The pressing roll of our ring bender sits overhung on a shaft in a vertical slide. Please design that shaft; 150 a year. Zero is the roll's rear face, counting rearward.

In front sits the roll: bore 50 H7, 85 long, with a 14 mm keyway and a 3.5 mm chamfer at its back, clamped by an M24 nut on an 8 mm washer. A 65 mm lip seal runs at 1 to 9, and a loose ring fills 10 to 15. Tapered bearings 33110, bore 50, lie at 15 to 41 and 130 to 156, followed by tab washer MB10 and lock nut KM10. A 45 mm lip seal runs at 173 to 181. A cardan yoke, bore 30 with an 8 mm keyway, covers 183 to 240.

The roll takes the full 57.7 kN, with round bar about 45 mm in front of zero, while turning at 20.7 rpm. A limiter caps the torque at 180 N m.

Bending governs this shaft. From round bar to the middle of the front bearing it is 45 + 28 = 73 mm, so the moment is 57.7 kN × 73 mm = 4.2 kN m, or 343 MPa on 50 mm, and it reverses with each turn. Plain C45 is out; I take 42CrMo4. Life at full pressure is still to be tested.

Roll and bearings both have 50 mm bores, so the shaft keeps that size on both sides of a 65 mm collar. The collar stops the roll and carries the front seal. Its fillets have a 4 mm radius and are induction hardened, because the stress peaks there. The loose ring spans the rear one and gives the bearing a flat seat.

Behind the lock nut it is mainly torque that is left. The tail drops to 30 mm for the yoke; at its 29.4 mm undercut, 180 N m makes 36 MPa.

The keyseat for the roll is open at the front and ends 7.5 mm short of the collar.

The model, in CadQuery:

```python
"""Top shaft. z runs rearward; the brief's zero, the roll's rear face, lies at z = -29."""

import math
import cadquery as cq


def tan(degrees):
    return math.tan(math.radians(degrees))


PITCH = {4: 0.7, 5: 0.8, 6: 1, 8: 1.25, 10: 1.5, 12: 1.75, 24: 3}
KEYS = {12: (4, 4, 2.5, 1.8), 19: (6, 6, 3.5, 2.8), 24: (8, 7, 4, 3.3), 30: (8, 7, 4, 3.3), 35: (10, 8, 5, 3.3),
        40: (12, 8, 5, 3.3), 50: (14, 9, 5.5, 3.8)}  # DIN 6885: width, height, depth in shaft, depth in hub
KEY_CORNER = 0.5
SLIP = 0.02
TIGHT = 0.015
CENTRE_HOLES = {2: 4.25, 2.5: 5.3, 4: 8.5}  # DIN 332 A: pilot and mouth
TOP_SEAT = 50
ROLL_Y = -122
OUTER_T = 30
INNER_T = 11
HUB_L = 16
SPACERS = (14, 11.5, 10.5)  # wide, middle, narrow: grooves of 10.5, 36, 40.5 and 52 for stock of 10, 35, 40 and 50
GROOVE = HUB_L + sum(SPACERS)
INNER_Y = ROLL_Y + OUTER_T + GROOVE
COLLAR_Y, COLLAR_END, COLLAR_D, SHOULDER_R = INNER_Y + INNER_T, -19, 65, 4
CLAMP_T = 8
NOSE_Y = -148
NOSE_D = 24
JOURNAL = 50
TAPER_W = 26
TAPER_YS = (-14, 127)
LOCK_END = 140
SEAL_LAND = 45
ROLL_KEY_Y = -75
ROLL_KEY_L = 77
TAB_SLOT = (20, 7, 3)
NOSE_END, SEAT_Y, JOURNAL_END, TAB_SLOT_Y = ROLL_Y + 3, ROLL_Y + CLAMP_T + 1, TAPER_YS[1] - 3, LOCK_END - 6.5
COUNTER_D = 30
YOKE_L = 83
YOKE_BORE_L = 57
CROSS_YS = (237, 493)
TOP_TAIL_Y = CROSS_YS[0] - YOKE_L
YOKE_KEY_L = 50
TOP_END = TOP_TAIL_Y + YOKE_BORE_L - 1
TOP_KEY_Y = TOP_TAIL_Y + YOKE_BORE_L / 2


def turned(points):
    """A half section of (radius, z) points, revolved about z."""
    return cq.Workplane("XZ").polyline(points).close().revolve(360, (0, 0, 0), (0, 1, 0))


def steps(start, *lands, edge=1):
    """Shaft from (diameter, end) lands, with both ends chamfered."""
    points, z = [], start
    for d, end in lands:
        points += [(d / 2, z), (d / 2, end)]
        z = end
    first, last = points[0][0], points[-1][0]
    return turned([(0, start), (first - edge, start), (first, start + edge), *points[1:-1], (last, z - edge), (last - edge, z), (0, z)])


def centre_hole(z, way, pilot):
    """DIN 332 A, in the end of a shaft along z, drilled up (way 1) or down."""
    mouth = CENTRE_HOLES[pilot]
    depth = 2 * pilot + 1
    section = [(0, 0), (mouth, 0), (pilot, (mouth - pilot) / 2 / tan(30)), (pilot, depth), (0, depth + 0.3 * pilot)]
    return turned([(d / 2, z + way * h) for d, h in section])


def circles(part, *places):
    """The part's round edges about z at these (diameter, z)."""
    return part.edges("%CIRCLE").filter(
        lambda edge: any(abs(2 * edge.radius() - d) + (edge.Center() - cq.Vector(0, 0, z)).Length < 0.002 for d, z in places))


def lead_in(d, z, way, depth=1):
    """A cone of 20 degrees at the edge of a seat that runs on from z, up (way 1) or down."""
    return turned([(d / 2, z), (d / 2 - depth, z), (d / 2, z + way * depth / tan(20))])


def undercut(part, d, shoulder, way, radius=0.8):
    """Relief for the grinding wheel, 0.3 deep, on a seat that runs on from its shoulder; DIN 509 E only with the radius of 0.8."""
    floor = d / 2 - 0.3
    part = part.cut(turned([(d / 2, shoulder), (floor, shoulder), (floor, shoulder + way * (radius + 0.6)), (d / 2, shoulder + way * (radius + 1.7))]))
    return circles(part, (2 * floor, shoulder)).fillet(radius)


def waist(d, z0, z1):
    """Eases a shaft between two journals."""
    return turned([(d / 2, z0), (d / 2 - 0.4, z0 + 1.5), (d / 2 - 0.4, z1 - 1.5), (d / 2, z1)])


def slot(d, middle, length, width, depth):
    """A round-ended slot in the +x side of a shaft along z."""
    return (
        cq.Workplane(cq.Plane(origin=(d / 2 - depth, 0, middle), xDir=(0, 0, 1), normal=(1, 0, 0)))
        .slot2D(length, width)
        .extrude(2 * depth)
        .faces("<X").edges().fillet(KEY_CORNER)
    )


def keyseat(d, middle, length):
    """DIN 6885 A."""
    return slot(d, middle, length, KEYS[d][0], KEYS[d][2])


def roll_keyseat(seat):
    """Middle and length of the roll's keyseat, which runs out through the front of the seat and stops short of the fillet."""
    run_out = KEYS[seat][0]
    return ROLL_KEY_Y - run_out / 2, ROLL_KEY_L + run_out


def roll_shaft(seat, tail_y, tail_d, tail_end):
    """M24 nose, keyed roll seat (g6), collar with a wide hardened fillet on each side, two journals (m6), M50 x 1.5 for the lock nut, seal land and keyed tail."""
    neck = NOSE_D - 1.5 * PITCH[NOSE_D]
    part = steps(NOSE_Y, (NOSE_D, SEAT_Y), (seat - SLIP, COLLAR_Y), (COLLAR_D, COLLAR_END), (JOURNAL + TIGHT, JOURNAL_END),
                 (JOURNAL - 2.5, TAPER_YS[1]), (JOURNAL, LOCK_END), (SEAL_LAND, tail_y), (tail_d, tail_end), edge=2)
    part = part.cut(turned([(NOSE_D / 2, NOSE_END), (neck / 2, NOSE_END + (NOSE_D - neck) / 2), (neck / 2, SEAT_Y), (NOSE_D / 2, SEAT_Y)]))
    part = circles(part, (neck, SEAT_Y)).fillet(1.6)
    part = circles(part, (seat - SLIP, SEAT_Y), (JOURNAL, LOCK_END)).chamfer(1)
    part = (
        part
        .cut(lead_in(COLLAR_D, COLLAR_Y, 1, 0.5))
        .cut(lead_in(SEAL_LAND, tail_y, -1, 0.5))
        .cut(waist(JOURNAL + TIGHT, TAPER_YS[0] + TAPER_W, TAPER_YS[1] - TAPER_W))
    )
    part = undercut(part, seat - SLIP, COLLAR_Y, -1, SHOULDER_R)
    part = undercut(part, JOURNAL + TIGHT, COLLAR_END, 1, SHOULDER_R)
    part = undercut(part, tail_d, tail_y, 1)
    return (
        part
        .cut(centre_hole(NOSE_Y, 1, 4))
        .cut(keyseat(seat, *roll_keyseat(seat)))
        .cut(slot(JOURNAL, TAB_SLOT_Y, *TAB_SLOT))  # for the tab washer
    )


result = (
    roll_shaft(TOP_SEAT, TOP_TAIL_Y, COUNTER_D - SLIP, TOP_END)
    .cut(keyseat(COUNTER_D, TOP_KEY_Y, YOKE_KEY_L))
    .cut(centre_hole(TOP_END, -1, 4))
)
```
